Inside an animatronic head, one upright member links the nodding joint to the plate that carries the head's skin.

Heights count up from the nodding axis. Below is an aluminium eye whose tang is 15.7 mm square. It has its full section from 15 to 59 mm, ends at 61 mm, and has two cross holes for M5 bolts at 33 and 52 mm. Above, an aluminium plate 44 mm square has its underside at 156 mm. Two aluminium lugs for the nodding actuator are welded to the member's sides, centred at 140 mm and 28 mm tall; the actuator's boss between them is 19.4 mm wide.

The actuator gives 200 N on a lever of at most 38 mm, which is 7.6 N m. The whole post swings with the head, so keep it light. One a year.

The tang wants a square socket and the lugs want flat sides about 20 mm apart. Square tube of 20 mm with 2 mm walls has both: its bore is 16 mm, so the tang slides in with 0.15 mm a side. A solid bar would need that socket machined, and would be heavier.

I take 6063-T6, a common alloy for such tube, which welds to the lugs and the top plate. The work is one length of 134 mm, sawn square, and two cross holes.

It starts 22 mm above the axis, where the tang already has its full section, and ends at 156 mm under the plate. The holes are 5.3 mm for M5, at 33 and 52 mm, and run from side to side. There they lie in the middle of the walls when the head nods, and cost almost no strength. 7.6 N m on about 790 mm³ is 10 MPa, which leaves ample room for the softening beside the welds.

CAD program (build123d, mm):

```python
"""Head post."""

from collections import namedtuple
from functools import cache
from build123d import *

HEAD_DROP = 10
ARM_TUBE = 20
TUBE_WALL = 2
X = Vector(1, 0, 0)
Hinge = namedtuple("Hinge", "name tube corner cheek ring eye start bolts tang bolt hole pin lug base fitted")
ARM = Hinge("Arm", tube=ARM_TUBE, corner=TUBE_WALL, cheek=3, ring=13, eye=15.7, start=22, bolts=(33, 52), tang=61, bolt=5, hole=5.3, pin=8, lug=31, base=14, fitted=25)
RIVET_NUT = {4: (6, 7.5), 6: (9, 12)}  # flush heads, for threads in walls under 1 d: hole, and length as set
ON_BASE = (Align.CENTER, Align.CENTER, Align.MIN)


def facing(at, z, x=None):
    """The place at a point, with its z along a direction."""
    return Plane(at, z_dir=z, x_dir=x).location


CROWN_TOP = 178
CROWN_T = 4
HEAD_PLATE_T = 8


def across(z, to, d, reach=100):
    """A hole through everything, square to z."""
    return Vector(0, 0, z) - to * reach, to, d, 2 * reach


def one_wall(at, to, d):
    """A hole from a point on the outside, through the near wall."""
    return at + to, -to, d, 6


def sawn(outline, z0, z1, holes=()):
    """A length of stock along z; each hole is a start, a direction, a diameter and a depth."""
    with BuildPart() as length:
        with BuildSketch(Plane.XY.offset(z0)):
            add(outline)
        extrude(amount=z1 - z0)
        for at, to, d, deep in holes:
            with Locations(facing(at, to)):
                Cylinder(d / 2, deep, align=ON_BASE, mode=Mode.SUBTRACT)
    return length.part


def box_tube(wide, high, wall, r):
    with BuildSketch(mode=Mode.PRIVATE) as section:
        RectangleRounded(wide, high, r)
        RectangleRounded(wide - 2 * wall, high - 2 * wall, r - wall, mode=Mode.SUBTRACT) if r > wall else Rectangle(wide - 2 * wall, high - 2 * wall, mode=Mode.SUBTRACT)
    return section.sketch


def bone(size, z0, z1, bolts, posts=()):
    """Each bolt is a height, a direction and its hole's diameter."""
    return sawn(box_tube(size.tube, size.tube, TUBE_WALL, size.corner), z0, z1, [across(*bolt) for bolt in bolts] + [one_wall(at, to, RIVET_NUT[4][0]) for at, to, _ in posts])


HEAD_POST_TOP = CROWN_TOP - HEAD_DROP - CROWN_T - HEAD_PLATE_T


@cache
def make_head_post():
    return bone(ARM, ARM.start, HEAD_POST_TOP, [(at, X, ARM.hole) for at in ARM.bolts])


result = make_head_post()
```
